The hull is the dry, tubular body of a tethered underwater vehicle that dives to 305 m (3.1 MPa) in water of 0 to 30 °C; 40 are needed a year. Measured aft from its front end, a clear dome with a Ø163 flange seats at 0 under a ring nut M166 × 2, and a tail closure seats at 464 with six M5 screws on a 74.5 mm radius and a Ø130.8 spigot, whose two O-rings run 5 to 18 mm inside the end. At axis height, thruster mounts bring wires in through Ø10 ways with Ø18 locating dowels at 66, 180 and 380 on both sides, while a handle with two 26 × 25 posts is bolted on top at 177 and 302, legs stand underneath at 44 and 414, and two M8 × 1 sensors enter the belly at 118 and 148. A stern boom is bolted to a flat on top with four M4 screws round its Ø6.5 wire hole at 408, and a float with two M4 bolts at 362, 32 either side of the middle. Connector pads sit 43° above axis height on both sides, with Ø12.7 stems through the wall at 55, and a rear lamp's Ø10 way with an Ø18 dowel enters the belly at 380, 20 to starboard.

Pressure sets the wall and the spigot sets the bore, Ø131. I turn the hull from PVC hollow bar, because mounts can be solvent-bonded to it and it doesn't corrode. At Ø160 outside, the 14.5 mm wall sees 2 × 3.1 × 80² / (80² − 65.5²) = 19 MPa at the bore.

Both ends grow to Ø166: the front for the nut's thread, the rear for the M5 threads. A 2.8 mm step at the front end holds the dome's O-ring against the flange.

The side dowels' seats go 8 mm deep and leave 6.5 mm of wall. The handle's mortises are 4 mm deep, each with an O-ring groove round its bolt hole. Blind threads stop at least 3 mm short of the bore, so they need no seal. Four M8 × 1 ports in the belly take sensors and plugs. Hole edges see more than twice the plain wall's stress, so a pressure test must prove them.

CAD program (FreeCAD, mm):

```python
"""Hull. x runs aft and is 12 at the hull's front end; y runs to starboard and z up, both from the hull's axis."""

import math
import FreeCAD as App
import Part
from FreeCAD import Vector

COARSE = {2: 0.4, 3: 0.5, 4: 0.7, 5: 0.8, 6: 1, 8: 1.25}
UP, DOWN, AFT, AHEAD = Vector(0, 0, 1), Vector(0, 0, -1), Vector(1, 0, 0), Vector(-1, 0, 0)
PORT, STARBOARD = SIDES = (-1, 1)


def polar(r, angle):
    return r * math.cos(math.radians(angle)), r * math.sin(math.radians(angle))


def rise(r, offset):
    """Height of a circle above its centre, that far to the side."""
    return math.sqrt(r * r - offset * offset)


def point(frame, x, y, z):
    return frame.multVec(Vector(x, y, z))


def radial(angle):
    """A frame on the hull's axis whose z points outward, so many degrees up from starboard."""
    return App.Rotation(AFT, angle - 90)


HULL_R, HULL_X0, HULL_X1 = 80, 12, 476
HULL_BORE_R = 65.5
LAND_R, FRONT_LAND_X, REAR_LAND_X = 83, 37, 460
COLLAR_R = 86.5
COLLAR_L = 34
BIG_GLAND = 2.8
GLAND = 1.4
GROOVE = 2.4
DOME_SEAL_R = 77
RING_SCREW_R = 74.5
RING_SCREWS = [polar(RING_SCREW_R, a) for a in range(-30, 211, 48)]
PLUG_THREAD = 8
PLUG_R = 8
STUB_BORE_R = 3.25
LIFT_AT = (78, 154)
WAY_D = 10
FRONT_WAY_X = 192
REAR_WAY_X = 392
WAY_X = (LIFT_AT[0], FRONT_WAY_X, REAR_WAY_X)
DOWEL_D = 18
DOWEL_IN = 8
ARM_SCREWS = [(427, -10), (427, 10)]
BOOM_X0 = 399
BOOM_FOOT_X = 451
BOOM_FOOT_Z = 78
BOOM_WAY_X = 420
BOOM_SCREWS = [(x, y) for x in (BOOM_X0 + 9, BOOM_FOOT_X - 9) for y in (-13, 13)]
PAD_X0 = 50
PAD_X1 = 170
PAD_ANGLE = 43
PAD = {PORT: radial(180 - PAD_ANGLE), STARBOARD: radial(PAD_ANGLE)}
PAD_SCREWS = [(PAD_X0 + 6, -16), (PAD_X1 - 6, 16)]
SOCKET_X0 = 52
SOCKET_X1 = 82
STEM_X = (SOCKET_X0 + SOCKET_X1) / 2
STEM_HOLE_D = 13
FACE_SEAL_R = 7.5
BELLY_WAY_Y = 20
BELLY_WAY = Vector(REAR_WAY_X, BELLY_WAY_Y, -rise(HULL_R, BELLY_WAY_Y))
HANDLE_X0 = 176
HANDLE_X1 = 327
HANDLE_T = 25
POST_W = 26
HANDLE_EDGE_R = 5
MORTISE_Z = 76
POST_X = (HANDLE_X0 + POST_W / 2, HANDLE_X1 - POST_W / 2)
HANDLE_BOLT_HOLE = 6.6
BELLY, PORT_SEAT_R = 288, 79  # the sensors' angle, counted as in radial(), and the radius at which all four belly ports have their seats
SENSOR_X = {"depth": 160, "temperature": 130}
# each port: the middle of its seat and the way out
SENSOR_PORTS = {name: (point(radial(BELLY), x, 0, PORT_SEAT_R), radial(BELLY).multVec(UP)) for name, x in SENSOR_X.items()}
KEY_PORTS = [(Vector(x, 0, -PORT_SEAT_R), DOWN) for x in POST_X]  # plugged; a key reaches the handle's bolts through them
PORTS = [*KEY_PORTS, *SENSOR_PORTS.values()]
FLOAT_BOLTS, FLOAT_SPOT_Z = [(374, -32), (374, 32)], 72
LEG_X = (56, 426)
LEG_SCREWS = [(x, y) for x in (-8, 8) for y in (-20, 20)]


def turn(points, at=Vector(0, 0, 0), along=UP):
    """Revolves corners (radius, height) about an axis through a point."""
    corners = [Vector(r, 0, h) for r, h in points]
    profile = Part.Face(Part.makePolygon(corners + corners[:1]))
    solid = profile.revolve(Vector(0, 0, 0), UP, 360)
    solid.Placement = App.Placement(at, App.Rotation(UP, along))
    return solid


def band(a0, a1, b0, b1):
    return [(a0, b0), (a1, b0), (a1, b1), (a0, b1)]


def slab(x0, x1, y0, y1, z0, z1):
    return Part.makeBox(x1 - x0, y1 - y0, z1 - z0, Vector(x0, y0, z0))


def bore(at, along, d, depth, thread=0, pitch=0, seat=None, flat=False, lead=2):
    """The solid that a hole takes away; a seat is (diameter, depth)."""
    r = d / 2
    floor_r = core_of(d, pitch) / 2 if thread else r
    mouth = [(seat[0] / 2, -lead), (seat[0] / 2, seat[1]), (r, seat[1])] if seat else [(r, -lead)]
    wall = [(r, thread), (floor_r, thread)] if thread else []
    tip = 0 if flat else floor_r * math.tan(math.radians(31))
    return turn([(0, -lead), *mouth, *wall, (floor_r, depth), (0, depth + tip)], at, along)


def core_of(d, pitch=0):
    """The drill's size."""
    return round((d - (pitch or COARSE[d])) * 20) / 20


def tapped(at, along, d, screw, flat=False):
    """A blind thread for a screw that goes in so far."""
    return bore(at, along, d, screw + 3.2 * COARSE[d], screw + 1.5 * COARSE[d], flat=flat)


def tapped_through(at, along, d, wall, pitch=0):
    return bore(at, along, d, wall + 4 * (pitch or COARSE[d]), wall + 2.2 * (pitch or COARSE[d]), pitch)


def inward(frame):
    return frame.multVec(DOWN)


HULL_OUT = [(DOME_SEAL_R, HULL_X0), (DOME_SEAL_R, HULL_X0 + BIG_GLAND), (LAND_R - 1.3, HULL_X0 + BIG_GLAND), (LAND_R, HULL_X0 + BIG_GLAND + 1.3), (LAND_R, FRONT_LAND_X),
            (HULL_R, FRONT_LAND_X + 3), (HULL_R, REAR_LAND_X - 4), (LAND_R, REAR_LAND_X), (LAND_R, HULL_X1)]
HULL_IN = [(HULL_BORE_R + 1, HULL_X0), (HULL_BORE_R, HULL_X0 + 1), (HULL_BORE_R, HULL_X1 - 3), (HULL_BORE_R + 1, HULL_X1)]
HULL_RELIEF = band(LAND_R - 1.5, COLLAR_R, COLLAR_L - 4, COLLAR_L)
HULL_WALL = HULL_R - HULL_BORE_R
FACE_SEALS = [(BOOM_WAY_X, BOOM_FOOT_Z), *[(x, MORTISE_Z) for x in POST_X]]
HULL_HOLES = [  # each blind one leaves 3 of wall or more
    *[bore(Vector(x, s * HULL_R, 0), Vector(0, -s, 0), WAY_D, HULL_WALL + 1, seat=(DOWEL_D, DOWEL_IN)) for s in SIDES for x in WAY_X],
    bore(BELLY_WAY, UP, WAY_D, HULL_WALL + 4, seat=(DOWEL_D, DOWEL_IN)),
    *[bore(point(PAD[s], STEM_X, 0, HULL_R), inward(PAD[s]), STEM_HOLE_D, HULL_WALL + 1) for s in SIDES],
    bore(Vector(BOOM_WAY_X, 0, BOOM_FOOT_Z), DOWN, 2 * STUB_BORE_R, HULL_WALL),
    *[bore(Vector(x, 0, MORTISE_Z), DOWN, HANDLE_BOLT_HOLE, HULL_WALL) for x in POST_X],
    *[tapped(point(PAD[s], x, y, rise(HULL_R, y)), inward(PAD[s]), 3, 8.4) for s in SIDES for x, y in PAD_SCREWS],
    *[tapped(Vector(x, y, BOOM_FOOT_Z), DOWN, 4, 8, flat=True) for x, y in BOOM_SCREWS],
    *[tapped(Vector(x, y, FLOAT_SPOT_Z), DOWN, 4, 8, flat=True) for x, y in FLOAT_BOLTS],
    *[tapped(Vector(x, s * rise(HULL_R, z), z), Vector(0, -s, 0), 4, 8, flat=True) for s in SIDES for x, z in ARM_SCREWS],
    *[tapped(Vector(x + dx, y, -rise(HULL_R, y)), UP, 4, 8, flat=True) for x in LEG_X for dx, y in LEG_SCREWS],
    *[tapped(Vector(HULL_X1, y, z), AHEAD, 5, 11) for y, z in RING_SCREWS],
    *[tapped_through(at, out * -1, PLUG_THREAD, HULL_WALL, 1) for at, out in PORTS]]

hull = turn(HULL_OUT + HULL_IN[::-1], along=AFT)
cuts = [turn(HULL_RELIEF, along=AFT)]
for x in POST_X:
    mortise = slab(x - POST_W / 2 - 0.1, x + POST_W / 2 + 0.1, -HANDLE_T / 2 - 0.1, HANDLE_T / 2 + 0.1, MORTISE_Z, LAND_R)
    cuts.append(mortise.makeFillet(HANDLE_EDGE_R, [e for e in mortise.Edges if e.BoundBox.ZLength > 1]))
cuts.append(slab(BOOM_X0 - 0.5, BOOM_FOOT_X + 0.5, -30, 30, BOOM_FOOT_Z, LAND_R))
for x, z in FACE_SEALS:
    cuts.append(turn(band(FACE_SEAL_R, FACE_SEAL_R + GROOVE, z - GLAND, LAND_R), Vector(x, 0, 0)))
for x, y in FLOAT_BOLTS:
    cuts.append(Part.makeCylinder(4.5, 10, Vector(x, y, FLOAT_SPOT_Z)))
for at, out in PORTS:
    cuts.append(Part.makeCylinder(PLUG_R + 2, 5, at, out))
for tool in cuts + HULL_HOLES:
    hull = hull.cut(tool)

result = hull.removeSplitter()
Part.show(result)
```
